Housing for the small solenoids that trip and close a circuit breaker. It closes the magnetic circuit round the coil and guides the plunger. Each breaker has four, so 6,000 a year.

Heights are in mm along the axis, from the outer face of the solenoid's fixed pole:

- Pole: a flange of 25 mm diameter up to 3, then a press-fit spigot of 22.06 mm up to 6.
- Coil on its bobbin: 21.7 mm diameter, from 6 to 42. Two leads in a 3.7 mm sleeve leave at 24, at the back.
- Plunger: 12 mm diameter, 30 long. It moves between 18 to 48 and 25 to 55, and must stop there.
- In some solenoids a 4 mm push pin leaves the plunger through the far end, which then stands on a deck at 58. Two M3 screws enter from the deck, 8.5 in front of and behind the axis, reaching 5 deep.
- Neighbouring solenoids stand 27.8 apart.

Ambient air is −20 to 60 °C.

The cup must carry as much magnetic flux as the plunger, or it would choke the pull. The plunger's section is at most π/4 × 12² = 113 mm². A wall between 22 and 25 mm diameter has π/4 × (25² − 22²) = 111 mm², so 1.5 mm is about enough, and 2.8 mm stays free to the next solenoid.

Everything is round about one axis, so I turn it from bar. 11SMnPb30 cuts quickly and, being low in carbon, is magnetically soft. Nickel plating of 5 µm protects it.

The far end is 16 mm thick. Its 12.2 mm bore guides the plunger over 13 mm, and 6 mm of the plunger is still inside when it sits on the pole. The bore ends at 55.5, and the last 2.5 mm is closed except for a 4.2 mm hole, which lets the push pin through. A loose brass washer, 12 × 4.2 × 0.5, goes into every cup before the plunger and stops it at 55.

Without the washer, this stop would spoil the start of the pull. The plunger would lie on soft steel there, so the coil would also pull it backwards. Its end face (99 mm² round the hole) would be parted from the cup only by two platings, 0.01 mm in all, and its side (π × 12 × 13 = 490 mm²) by 0.1 mm of air. Up to 9,900 / (9,900 + 4,900), or two thirds, of the flux could leave through the face. With 1 T in the plunger, that would hold it back with up to about 23 N. Across 0.5 mm of brass, only 200 / (200 + 4,900), or about 4%, of the flux takes that way.

Two M3 threads, 6 mm deep, take the deck's screws. Every cup has them, so one part serves all four solenoids. A 5 mm side hole at the coil's middle lets the leads out.

The part in OpenSCAD (millimetres):

```openscad
// Coil cup.

$fn = 96;

SIDES = [-1, 1];
COIL_D = 25;
COIL_L = 58;
COIL_BORE = 22;
COIL_END = 3;
COIL_SCREW = 8.5;
COIL_LEAD_D = 5;
PLUNGER_D = 12;
PUSH_PIN = 4;
STOP_WASHER_T = 0.5;  // loose brass washer that keeps the plunger off the steel
BOBBIN_Z = [2 * COIL_END, 42];
COIL_MIDDLE = (BOBBIN_Z[0] + BOBBIN_Z[1]) / 2;

eps = 0.01;

COIL_HOLES = [for (s = SIDES) [0, s * COIL_SCREW]];

// The return path of the flux; its thick end guides the plunger.
module coil_cup() {
    difference() {
        translate([0, 0, COIL_END])
            cylinder(d = COIL_D, h = COIL_L - COIL_END);

        // bobbin, plunger with its stop washer, and push pin
        cylinder(d = COIL_BORE, h = BOBBIN_Z[1]);
        cylinder(d = PLUNGER_D + 0.2, h = COIL_L - COIL_END + STOP_WASHER_T);
        cylinder(d = PUSH_PIN + 0.2, h = COIL_L + eps);

        // screw holes
        for (p = COIL_HOLES)
            translate([p[0], p[1], COIL_L - 2 * COIL_END])
                cylinder(d = 3, h = 2 * COIL_END + eps);

        // lead exit at the rear
        translate([0, 0, COIL_MIDDLE])
            rotate([-90, 0, 0])
                cylinder(d = COIL_LEAD_D, h = COIL_D);
    }
}

coil_cup();
```
